Make the tyre for a light robot's driven wheel. The plastic rim is 65.2 mm across and 8 mm wide, with a bead 0.4 mm high and 2 mm wide round its middle, and the fitted tyre should roll at 74 to 76 mm. The chassis begins 8.5 mm inboard of the wheel's middle plane. Each wheel carries about 1.8 N and pushes with up to 1.1 N on smooth tables and floors, in dry rooms. Pupils fit the tyre by hand, without glue. The yearly need is 2,000.

A push of 1.1 N under 1.8 N of load needs a friction coefficient of about 0.6. Natural rubber should give that on a clean, smooth floor, while a bare plastic rim would slip.

With no glue, the tyre has to hold by its own stretch. I mould the bore at 64 mm, 1.2 mm under the rim, which is a stretch of about 2% and easy by hand. The rim's bead then presses into the rubber and keeps the tyre central, so the bore can stay plain.

The tyre is moulded 74 mm across. Stretched on the rim, the ring keeps its area and grows to about 75 mm. At 9 mm wide it covers the rim by 0.5 mm on each side and leaves 4 mm to the chassis. The outer edges are rounded by 1.2 mm and the inner ones by 0.5 mm.

It is pressed in a simple two-plate mould and stripped off the core, which a plain ring of soft rubber allows.

The part in FreeCAD (millimetres):

```python
"""Tyre."""

import FreeCAD as App
import Part
from FreeCAD import Vector

TYRE_D, TYRE_W, TYRE_EDGE = 74, 9, 1.2
TYRE_BORE = 64  # moulded under the rim's size, so that it grips


def rims(shape, radius):
    """The circular edges of the given radius."""
    return [e for e in shape.Edges
            if isinstance(e.Curve, Part.Circle) and abs(e.Curve.Radius - radius) < 1e-4]


base = Vector(0, 0, -TYRE_W / 2)
tyre = Part.makeCylinder(TYRE_D / 2, TYRE_W, base)
tyre = tyre.cut(Part.makeCylinder(TYRE_BORE / 2, TYRE_W, base))
tyre = tyre.makeFillet(TYRE_EDGE, rims(tyre, TYRE_D / 2))
tyre = tyre.makeFillet(0.5, rims(tyre, TYRE_BORE / 2))

result = tyre
Part.show(result)
```
